- Closes the head of a hand control and carries its thumb joystick.
- Shell: top 56 × 76 mm with 10 mm corner radii. Four pilot holes for 3.5 mm tapping screws, on 43 × 63 mm about the middle, stand in bosses of 6 mm radius.
- Seal: a 2 mm foam gasket lies on the shell's rim. Small collars round the screws stop the lid when the foam is squeezed to 1.4 mm.
- Joystick: 22 mm thread, 12 mm long, with a 28 mm flange above and a 28 mm nut, 5 mm thick, below.
- Thumb force: 50 N downward.
- Used in rain, dropped now and then.
- 100 a year.

The lid rests on four collars only, so between them it has to bridge the foam and carry the thumb. I make it a flat plate of sintered PA12, 3 mm thick, with the shell's outline.

The joystick's hole is 22.4 mm and sits 10 mm off the middle along the lid; its nut stays about 10 mm clear of the nearest screw bosses. The weakest section runs through this hole, where 33.6 mm of width is left. Over the 63 mm between screws, 50 N makes about 710 N mm there, and 710 / (33.6 × 3² / 6) = 14 MPa, which PA12 bears easily. The joystick's thread still has 3 mm to spare past sealing ring, lid and nut.

The foam keeps rain out at the rim only. Water that crept under the joystick's bare flange would find a gap of 0.2 mm all round the thread. So I put a flat rubber ring, 22 × 28 mm and 1 mm thick, under the flange, and the nut squeezes it against the lid.

Four 4 mm holes let the screws pass freely, so they pull the lid down on its collars.

CAD program (CadQuery, mm):

```python
"""Pendant lid."""

import cadquery as cq

HOUSING_WALL = 3
STOP_HOLE = 22
PENDANT_HEAD = (56, 76, 30)
JOYSTICK_Y = 10


def lid_screws(size, inset, along, across):
    """So many screws along each edge of a lid."""
    return tuple(((size[0] - 2 * inset) * (i / (along - 1) - 0.5), (size[1] - 2 * inset) * (j / (across - 1) - 0.5))
                 for i in range(along) for j in range(across) if i in (0, along - 1) or j in (0, across - 1))


PORT_PLAY = 0.2
PENDANT_SCREWS = lid_screws(PENDANT_HEAD, 6.5, 2, 2)


def make_pendant_lid():
    return (
        cq.Workplane("XY")
        .box(*PENDANT_HEAD[:2], HOUSING_WALL, centered=(True, True, False))
        .edges("|Z")
        .fillet(10)
        .cut(
            cq.Workplane("XY")
            .center(0, JOYSTICK_Y)
            .circle(STOP_HOLE / 2 + PORT_PLAY)  # sealed by a flat rubber ring under the joystick's flange
            .extrude(HOUSING_WALL)
        )
        .cut(cq.Workplane("XY").pushPoints(PENDANT_SCREWS).circle(2).extrude(HOUSING_WALL))
    )


result = make_pendant_lid()
```
